- Inner shell of a walking toy's right leg; it closes on an outer shell at the leg's middle plane. Datum: hip axis, on that plane.
- Outer shell: screw bosses 9.3 mm ahead and 75 below, 11 behind and 87 below, and 10 behind and 7.5 below the datum.
- Drive lever: a hub 7.6 mm across at the datum and a cup 8 mm across at the third boss, both ending 2.6 mm from the plane. Its plate begins 13.7 mm from the plane.
- A 7 mm clip on the 4 mm hip shaft is pushed in from above after assembly, and bears 1.4 mm from the plane.
- Levelling link: 8 by 2.8 mm, on the plane, 20 mm behind the datum. It slides 1.84 mm each way; its 7.4 mm top hub reaches 13.3 mm inward.
- Ankle pin: 3 mm, 98 mm below the datum, ending 15 mm from the plane.
- Link pin: 3 mm, 20 mm behind the ankle pin, ending 8 mm from the plane.
- Foot: its fork holds both pins and is 11.4 mm across there. It swings 5.3° each way.
- A knee cap's two tabs, 6 mm wide, above and below it, are trapped at the front, half in each shell.
- 20 N at the sole; 100,000 a year.

Most of what this shell does is hold other pieces, so I shape it to be laid over them and screwed down. It is ABS with a 1.6 mm wall, moulded in two plates that part along the leg. Screws enter from this side, in wells that face the other leg.

The lever's hub and cup sit in deep sockets, which take the drive without loading the screw. The hub's socket has a 1.2 mm floor, and the clip bears on it. A slot in the top of the thigh, tilted 28°, lets the clip in.

The link's hub passes through a window in the thigh, long enough for its stroke. Three ribs stand 0.25 mm from the link and keep it from bowing sideways; their roots are rounded. The ankle boss has a stepped bore: it is 3.12 mm across at a shoulder 0.3 mm past the pin's end, so the pin can't wander out. The thigh's inner face stays 13.5 mm from the plane, clear of the lever.

CAD program (FreeCAD, mm):

```python
"""Right leg inner. The origin lies on the leg's middle plane, 10 mm behind the hip axis and 132 mm below it; z is up, and -y is the front.
It is drawn as the left leg's shell and mirrored at the end."""

import math
import FreeCAD as App
import Part
from FreeCAD import Vector

WALL = 1.6
RIB = 1.2
DRAFT, PIN_DRAFT = 0.7, 0.55
SHUT_OFF = 3  # draft where the mould's halves slide shut on each other
LEAD_IN = 0.3
PLAY = 0.1  # round a trapped piece
RUN, SLIDE = 0.1, 0.25  # clearances on the diameter: three times RUN round the hip shaft, SLIDE round the lever's hub and cup
CLEAR_D, BOSS_D, WELL_D = 2.9, 5.2, 5.6
SPIGOT = 1  # a boss enters the other half by this
SEAT = 2.6  # from the parting to the underside of a screw's head
LEG_X, HIP_Z, ANKLE_Z = 30, 132, 34
HIP_Y, LINK_Y = -10, 10  # leg and levelling link stand before and behind the body's weight
LINK_BASE, PIVOT_PLAY = LINK_Y - HIP_Y, 0.12  # the four pivots of this parallelogram leave 0.7 deg each way
CRANK_Z, THROW = 163, 3
LINK_TRAVEL = LINK_BASE * THROW / math.hypot(HIP_Y, CRANK_Z - HIP_Z)  # of the link along the leg, each way
SHAFT_D = 3
CROSS_SHAFT_D = 4
CLIP_TILT = 28
CLIP_D = 7
LEG = [(20, -23, 23, -21.3, 21.3, 2.5), (32, -24.5, 25, -22.3, 22.3, 2.5), (45, -25, 26, -23, 23, 2.5), (62, -22.5, 25, -21, 20.8, 2.5), (77, -18.5, 19.5, -17.3, 16.3, 2.6), (92, -16, 17, -16, 14.3, 2.8), (112, -16.5, 17, -16.4, 13.5, 3.6), (126, -17.5, 18, -16.2, 13.5, 3.8), (148, -17.5, 18, -15.5, 13.5, 3.8)]
THIGH_DOME = 18
CUFF = [(0, -32, 36), (0, -23, 34.5), (0, 20, 29), (0, 34, 30), (12, -23, 32.5), (22, -12, 26), (26, -2, 24), (26, 10, 24.5), (12, 32, 28), (30, -30, 10), (30, 32, 10), (0, -36, 9), (0, 36, 9)]
KNEE_GUARD = [(0, 0, 111.5), (0, -24.3, 111), (6.2, -24, 110.5), (0, -26.3, 101), (6.3, -26, 101), (14, -13, 106), (13.5, 0, 104), (14.3, -16, 92), (6.5, -22.5, 77), (0, -22.8, 76), (13, -8, 78), (0, 0, 75)]
KNEE_Z, KNEE_DISC_D, KNEE_REACH = 94, 19, 18.3
KNEE_CAP = [(0, 101), (6.2, 100.6), (11, 97.5), (12.4, 91.5), (6, 79), (0, 78.6)]  # top and bottom lean enough for the leg's mould to shut there
SHIN_PLATE = [(0, -19, 75), (0, -35, 76), (0, -35, 15), (0, -2, 15), (8, -18.3, 69), (15, -15.3, 56), (25, -7, 24), (25, -33, 24), (15, -33, 56), (25, -4, 16)]
CALF_PLATE = [(0, 8, 86), (0, 35, 87), (0, 5, 15), (0, 35, 15), (26, 9, 78), (26, 5, 62), (26, 6, 16), (26, 33, 78), (26, 33, 16)]
SHIN_RIDGES = (43, 50)
SHIN_STUDS = ((-16, 65), (-8.5, 38), 9)  # first, last, how many
THIGH_LINE_Z = 114
LEVER_SCREW_Z = 124.5
SHIN_SCREWS = [(-19.3, 57), (1, 45)]
LEVER_X = 14.3
LEVER_T = 2
LEVER_HUB_D = 7.6
LEVER_CUP_D = 8
LINK_T = 2.8
LINK_HUB_D = 7.4
LINK_GUIDES = (58, 83, 113)
FORK, ANKLE_PIN_L, LINK_PIN_L = 6, 30, 16
ANKLE_BOSS_X = FORK / 2 + 2.9


def spline(points, start, end):
    """A smooth curve through the points at unit steps of its parameter, with these tangents at its ends."""
    last = len(points) - 1
    ways = [start] + [Vector(0, 0, 0)] * (last - 1) + [end]
    for _ in range(40):
        for k in range(1, last):
            ways[k] = ((points[k + 1] - points[k - 1]) * 3 - ways[k - 1] - ways[k + 1]) * 0.25
    poles = [points[0], points[0] + start * (1 / 3)]
    poles += [points[k] * 2 - points[k + 1] + (ways[k] * 2 + ways[k + 1]) * (1 / 3) for k in range(1, last)]
    poles += [points[-1] - end * (1 / 3), points[-1]]
    curve = Part.BSplineCurve()
    curve.buildFromPolesMultsKnots(poles, [4] + [1] * (last - 1) + [4], [float(k) for k in range(last + 1)], False, 3)
    return curve.toShape()


def section(z, y0, y1, depth, power, slope):
    """Half a drafted superellipse, which starts 1 behind the parting."""
    y, half, high = (y0 + y1) / 2, (y1 - y0) / 2, depth + 1
    lean = min(slope * abs(high), 0.6 * half)
    turns = [k * math.pi / 400 for k in range(401)]
    rise = [abs(math.sin(t)) ** (2 / power) if 0 < k < 400 else 0 for k, t in enumerate(turns)]
    fine = [Vector(1 - high * r, y + (half - lean * r) * math.copysign(abs(math.cos(t)) ** (2 / power), math.cos(t)), z) for t, r in zip(turns, rise)]
    run = [0]
    for a, b in zip(fine, fine[1:]):
        run.append(run[-1] + (b - a).Length)
    points = [fine[0]]
    for k in range(1, 12):
        s = run[-1] * k / 12
        i = sum(r <= s for r in run) - 1
        points.append(fine[i] + (fine[i + 1] - fine[i]) * ((s - run[i]) / (run[i + 1] - run[i])))
    points.append(fine[-1])
    start, end = [Vector(-way * high, -lean, 0).normalize() * (run[-1] / 12) for way in (1, -1)]
    return Part.Wire([spline(points, start, end), Part.makeLine(fine[-1], fine[0])])


def evened(rows, count):
    """Rows at even steps, on curves that pass through the given ones and never overshoot them."""
    steps = [math.hypot(b[0] - a[0], max(abs(v - u) for u, v in zip(a[1:5], b[1:5]))) for a, b in zip(rows, rows[1:])]
    rates = [[(v - u) / h for u, v in zip(a, b)] for a, b, h in zip(rows, rows[1:], steps)]
    slopes = [rates[0], *([2 * p * q / (p + q) if p * q > 0 else 0 for p, q in zip(a, b)] for a, b in zip(rates, rates[1:])), rates[-1]]
    out = []
    for i in range(count):
        s, k = i * sum(steps) / (count - 1), 0
        while k < len(steps) - 1 and s > steps[k]:
            s, k = s - steps[k], k + 1
        t, h = s / steps[k], steps[k]
        out.append([(1 + 2 * t) * (1 - t) ** 2 * a + t * (1 - t) ** 2 * h * p + t * t * (3 - 2 * t) * b + t * t * (t - 1) * h * q for a, b, p, q in zip(rows[k], rows[k + 1], slopes[k], slopes[k + 1])])
    return out


def body(rows, inset, dome, count):
    """One half of a smooth body through rows, inset all round; dome closes its last end."""
    near = lambda k: (rows[max(k - 1, 0)], rows[min(k + 1, len(rows) - 1)])
    slope = lambda k, i: (near(k)[1][i] - near(k)[0][i]) / (near(k)[1][0] - near(k)[0][0])
    rows = [(r[0], *(r[i] + inset * math.hypot(1, slope(k, i)) * (1 if i % 2 else -1) for i in range(1, 5)), r[5]) for k, r in enumerate(rows)]
    x, y0, y1, z0, z1, power = rows.pop()
    y = (y0 + y1) / 2
    rows += [(x - dome + (dome - inset) * math.sqrt(1 - f * f), y + (y0 - y) * f, y + (y1 - y) * f, z0 * f, z1 * f, power) for f in (1, 0.97, 0.93, 0.87, 0.8, 0.7, 0.6, 0.5, 0.4, 0.3, 0.2, 0.1)]
    rows = evened(rows, count)
    steep = [min(math.hypot(1, slope(k, 1), slope(k, 2)), 4) for k in range(count)]
    wires = [section(r[0], r[1], r[2], r[4], r[5], 0.025 * s) for r, s in zip(rows, steep)]
    return Part.makeLoft(wires, True, False, False, 8)


def polygon(points):
    return Part.Face(Part.makePolygon(points + points[:1]))


def outward(solid):
    """The solid, with its faces turned outward."""
    if solid.Volume < 0:
        solid.reverse()
    return solid


def closed(faces):
    """The solid that these faces enclose."""
    shell = Part.makeShell(faces)
    shell.sewShape()
    return outward(Part.makeSolid(shell))


def facets(points):
    """The convex, faceted solid round the points."""
    points = [Vector(*p) for p in dict.fromkeys(tuple(map(float, p)) for p in points)]
    flats = {}
    for i, a in enumerate(points):
        for j, b in enumerate(points[:i]):
            for c in points[:j]:
                normal = (b - a).cross(c - a)
                if normal.Length < 1e-6:
                    continue
                normal.normalize()
                levels = [normal.dot(p - a) for p in points]
                if min(levels) > -1e-6 or max(levels) < 1e-6:
                    flats[tuple(k for k, v in enumerate(levels) if abs(v) < 1e-6)] = normal
    faces = []
    for flat, normal in flats.items():
        corners = [points[k] for k in flat]
        centre = sum(corners, Vector(0, 0, 0)) * (1 / len(corners))
        u = corners[0] - centre
        v = normal.cross(u)
        faces.append(polygon(sorted(corners, key=lambda p: math.atan2(v.dot(p - centre), u.dot(p - centre)))))
    return closed(faces)


def shrunk(points, by):
    """The points drawn in, so that their box is smaller all round."""
    spans = [(min(v), max(v)) for v in zip(*points)]
    return [[v + by * (1 - 2 * (v - low) / (high - low)) for v, (low, high) in zip(p, spans)] for p in points]


def softened(points, radius, inset=0.0):
    """A faceted solid whose edges are all rounded, inset all round. Inside a wall they keep at least half of it as their radius."""
    radius = max(radius, 1.5 * inset)
    return facets(shrunk(points, radius)).makeOffsetShape(radius - inset, 1e-4, True)


def paired(points):
    """Points of the left half and their mirror images."""
    return [(s * x, *rest) for x, *rest in points for s in (1, -1)]


def whole(outline):
    """The closed outline of which this is the half."""
    return outline + [(-x, y) for x, y in outline[::-1] if x]


def spot(axis, at, level):
    """A point from its two other coordinates, in the order x, y, z, and its level on the axis."""
    return Vector(*at[:"xyz".index(axis)], level, *at["xyz".index(axis):])


def grown(outline, by):
    turn = math.copysign(1, sum(a[0] * b[1] - a[1] * b[0] for a, b in zip(outline, outline[1:] + outline[:1])))
    normals = [Vector(b[1] - a[1], a[0] - b[0], 0).normalize() * turn for a, b in zip(outline, outline[1:] + outline[:1])]
    moves = [(m + n) * (by / (1 + m.dot(n))) for m, n in zip(normals[-1:] + normals, normals)]
    return [(p[0] + move.x, p[1] + move.y) for p, move in zip(outline, moves)]


def block(axis, outline, start, end, draft=DRAFT):
    """A prism of this outline at start, which narrows toward end by the draft (widens, if that is negative)."""
    low = [spot(axis, p, start) for p in outline]
    high = [spot(axis, p, end) for p in grown(outline, -abs(end - start) * math.tan(math.radians(draft)))]
    sides = [polygon([low[k - 1], low[k], high[k], high[k - 1]]) for k in range(len(low))]
    return closed([polygon(low), polygon(high), *sides])


def square(u0, u1, v0, v1):
    return [(u0, v0), (u1, v0), (u1, v1), (u0, v1)]


def rib(y0, y1, z0, z1, start, end):
    """A rib whose free edge is at start, and which thickens toward its root."""
    return block("x", square(y0, y1, z0, z1), start, end, -DRAFT)


def peg(at, d, start, end, draft=DRAFT):
    """A round along x, of diameter d at start, which narrows toward end by the draft."""
    length = abs(end - start)
    if draft:
        round_ = Part.makeCone(d / 2, d / 2 - length * math.tan(math.radians(draft)), length)
    else:
        round_ = Part.makeCylinder(d / 2, length)
    turn = App.Rotation(Vector(0, 0.8, 0.6), Vector(0, 0, 0), Vector(end - start, 0, 0), "ZXY")
    round_.Placement = App.Placement(Vector(start, *at), turn)
    return round_


def journal(at, d, start, end):
    """A drafted bore with a lead-in, which is d across at its floor."""
    length = abs(end - start)
    way = math.copysign(1, end - start)
    r = d / 2 + length * math.tan(math.radians(PIN_DRAFT))
    profile = [(0, -1), (r + LEAD_IN, -1), (r + LEAD_IN, 0), (r, LEAD_IN), (d / 2, length), (0, length)]
    face = polygon([Vector(start + way * h, at[0] + out, at[1]) for out, h in profile])
    return outward(face.revolve(Vector(start, *at), Vector(way, 0, 0), 360))


def leg_loft(inset=0.0):
    return body(LEG, inset, THIGH_DOME, 24)


def knee_disc(inset=0.0):
    tip = inset - KNEE_REACH
    disc = peg((0, KNEE_Z), KNEE_DISC_D - 2 * inset, tip, -8, -3)
    return disc.makeFillet(inset / 2, [e for e in disc.Edges if e.CenterOfMass.x < tip + 0.1]) if inset else disc


def leg_skin(inset=0.0):
    return leg_loft(inset).fuse([softened(paired(KNEE_GUARD), WALL, inset), knee_disc(inset)])


def tubes(places):
    return [peg(at, WELL_D + 2 * RIB, 2, -40, -DRAFT) for at in places]


def wells(places):
    return [peg(at, WELL_D, -SEAT, -45, -DRAFT) for at in places]


def screw_holes(places):
    return [p for at in places for p in (peg(at, CLEAR_D, 1, -SEAT - 1, 0), peg(at, BOSS_D, -SPIGOT, 1, -DRAFT))]


KNEE_CAP_Y = -15  # its open back


def knee_tabs(more=0.0):
    return block("y", square(-3 - more, 3 + more, KNEE_CAP[-1][1] - 2 - more, KNEE_CAP[0][1] + 2 + more), KNEE_CAP_Y + more, KNEE_CAP_Y - 1.2 - more, 0)


def knee_prism(more=0.0):
    return block("y", grown(whole(KNEE_CAP), more), KNEE_CAP_Y + abs(more), -32)


def clip_way(start, end, half):
    """A strip along the way that the hip's clip is pushed in, down from the top of the thigh."""
    c, s = math.cos(math.radians(CLIP_TILT)), math.sin(math.radians(CLIP_TILT))
    return [(HIP_Y + u * c + v * s, HIP_Z - u * s + v * c) for u, v in square(-half, half, start, end)]


def ankle_boss():
    return peg((HIP_Y, ANKLE_Z), 6.2, -ANKLE_BOSS_X, -25, -DRAFT)


def link_window():
    """A drafted slot with round ends, along the link's travel."""
    length = 12
    width, height = LINK_HUB_D + 2 * LINK_TRAVEL + 2.1, LINK_HUB_D + 2
    r0 = height / 2
    r1 = r0 - length * math.tan(math.radians(SHUT_OFF + 1))
    reach = (width - height) / 2
    x0, x1, low = -3, -3 - length, HIP_Z - reach
    middle = polygon([Vector(x0, LINK_Y - r0, low), Vector(x0, LINK_Y + r0, low), Vector(x1, LINK_Y + r1, low), Vector(x1, LINK_Y - r1, low)])
    parts = [outward(middle.extrude(Vector(0, 0, 2 * reach)))]
    for way in (1, -1):
        z = HIP_Z + way * reach
        end = polygon([Vector(x0, LINK_Y, z), Vector(x0, LINK_Y + r0, z), Vector(x1, LINK_Y + r1, z), Vector(x1, LINK_Y, z)])
        parts.append(outward(end.revolve(Vector(x0, LINK_Y, z), Vector(way, 0, 0), 180)))
    return parts[0].fuse(parts[1:]).removeSplitter()


def leg_openings():
    """The inner half also has a window that holds the link's hub ready for its shaft, and in the top of the thigh a slot for the clip."""
    slot = block("x", clip_way(12, 24, CLIP_D / 2 + 0.7), 1, RIB - SEAT)
    return [facets(paired(CUFF)).cut(ankle_boss()), knee_prism(0.1), knee_tabs(PLAY), link_window(), slot]


def lever_sockets(more=0.0):
    """What the lever's hub and screw cup fill in the inner half."""
    face = LEVER_X + LEVER_T - LEG_X
    return [peg((HIP_Y, HIP_Z), LEVER_HUB_D + more, face - 1, -SEAT), peg((0, LEVER_SCREW_Z), LEVER_CUP_D + more, face - 1, -SEAT)]


def shared(a, solids):
    """The solids that a shares with each of these."""
    return [s for b in solids for s in a.common(b).Solids]


def make_left_leg_inner():
    (y0, z0), (y1, z1), count = SHIN_STUDS
    studs = [block("x", [(y - 0.5, z - 1.4), (y + 2.3, z), (y + 2.3, z + 1.4), (y - 0.5, z)], -10, -26, 0) for k in range(count) for y, z in [(y0 + (y1 - y0) * k / (count - 1), z0 + (z1 - z0) * k / (count - 1))]]
    ridges = [facets(paired([(0, y, z + dz) for y in (-32, -15) for dz in (1.6, -1.4)] + [(9, y, z + dz) for y in (-31, -15.3) for dz in (0.6, -1.2)] + [(14, -30, z - 1.5), (14, -15.6, z - 1.5)])) for z in SHIN_RIDGES]
    line = block("x", square(-25, 25, THIGH_LINE_Z - 0.3, THIGH_LINE_Z + 0.3), 2, -20, -DRAFT).cut(leg_loft(0.4))
    ankle = -ANKLE_BOSS_X
    screws = SHIN_SCREWS + [(0, LEVER_SCREW_Z)]
    inside = [rib(-30, KNEE_CAP_Y + 2, z - 0.6, z + 0.6, 1, -25) for z in (KNEE_CAP[0][1] + 1, KNEE_CAP[-1][1] - 1)]  # hold the knee cap's tabs
    inside += [rib(LINK_Y - 3, 30, z, z + RIB, -LINK_T / 2 - 0.25, -25) for z in LINK_GUIDES]
    inside += [ankle_boss().cut([journal((HIP_Y, ANKLE_Z), SHAFT_D + PIVOT_PLAY, ankle, -ANKLE_PIN_L / 2 - 0.3), peg((HIP_Y, ANKLE_Z), SHAFT_D - 0.4, ankle, -25, PIN_DRAFT)])]
    inside += [rib(LINK_Y - 0.6, LINK_Y + 0.6, ANKLE_Z - 3, ANKLE_Z + 3, -LINK_PIN_L / 2 - 0.4, -25)]  # keeps the link's pin in
    inside += [block("x", clip_way(3, 24, RIB / 2), RIB - SEAT, -25, -DRAFT)]  # guides the clip
    inside += tubes(SHIN_SCREWS) + [peg((HIP_Y, HIP_Z), LEVER_HUB_D + 2.2, RIB - SEAT, -25, -DRAFT), peg((0, LEVER_SCREW_Z), LEVER_CUP_D + 2, 2, -25, -DRAFT)]
    room = leg_skin(WALL).cut(inside)
    guide_roots = []
    for z in LINK_GUIDES:
        for e in room.Edges:
            box = e.BoundBox
            if LINK_Y - 3.5 < box.Center.y < 30 and z - 0.5 < box.Center.z < z + RIB + 0.5 and box.ZLength < 2 * RIB and not isinstance(e.Curve, Part.Line):
                guide_roots.append(e)
    room = room.makeFillet(RIB / 2, guide_roots)

    half = leg_skin().cut(line)
    half = half.fuse(shared(leg_loft(-0.8), [facets(paired(SHIN_PLATE)), facets(paired(CALF_PLATE))]))  # shin and calf armour
    half = half.fuse(shared(leg_loft(-1.3), ridges + studs))
    half = half.cut(peg((0, KNEE_Z), KNEE_DISC_D - 7, 0.6 - KNEE_REACH, -25, -20))
    # the socket reaches out to the lever and hides its hub
    half = half.fuse(peg((HIP_Y, HIP_Z), LEVER_HUB_D + 2.4, LEVER_X + LEVER_T - LEG_X + 0.2, -SEAT, -DRAFT))
    half = half.cut(room)
    half = half.common(Part.makeBox(50, 100, 200, Vector(-50, -50, -10)))
    half = half.cut(leg_openings())
    half = half.cut([*wells(SHIN_SCREWS), *screw_holes(screws), *lever_sockets(SLIDE), peg((HIP_Y, HIP_Z), CROSS_SHAFT_D + 3 * RUN, 0, -5, 0)])
    return half.removeSplitter()


part = make_left_leg_inner()

result = part.mirror(Vector(0, 0, 0), Vector(1, 0, 0))
Part.show(result)
```
